This cross member joins the two posts of a gantry portal. The posts are 200 mm square and stand 1450 mm apart between centres. At its worst the member carries one end of the gantry's bridge with the carriage close by: 7.5 kN downward, 370 mm from one post's inner face and 140 mm in front of the member's own middle plane. An overrun of the carriage can twist it by another 6 kN m. It works indoors and is painted with the portal. Twelve are needed a year.

The load bends the member and, because it sits in front, also twists it. That calls for a closed section. I use 200 x 200 x 5 square tube in S235, as wide as the posts, so the faces line up for welding.

Bending is 7.5 kN x 370 x 880 / 1250 = 1.95 kN m at most, or 8 N/mm² on 241 cm³. The twist is 1.05 + 6 = 7.05 kN m at most and gives under 19 N/mm² of shear in the wall. Stiffness and the weld faces matter more than strength here.

The length is the clear gap, 1450 - 200 = 1250 mm, with square saw cuts. The posts close both ends, so a 12 mm hole in the middle of one face lets the air out while the last weld is made.

The model, in CadQuery:

```python
"""Portal beam."""

import cadquery as cq

POST_W, POST_H, POST_WALL, POST_R = 200, 200, 5, 10
POST_X = (-470, 980)
PORTAL_BEAM_L = POST_X[1] - POST_X[0] - POST_W
VENT_D = 12


def tube(w, h, wall, r, length):
    outer = cq.Workplane("XY").rect(w, h).extrude(length).edges("|Z").fillet(r)
    inner = (
        cq.Workplane("XY")
        .rect(w - 2 * wall, h - 2 * wall)
        .extrude(length)
        .edges("|Z")
        .fillet(r - wall)
    )
    return outer.cut(inner)


PORTAL_VENT = (0, POST_H / 2, PORTAL_BEAM_L / 2)

vent = cq.Workplane("XZ", origin=PORTAL_VENT).circle(VENT_D / 2).extrude(POST_WALL)
beam = tube(POST_W, POST_H, POST_WALL, POST_R, PORTAL_BEAM_L).cut(vent)

result = beam
```
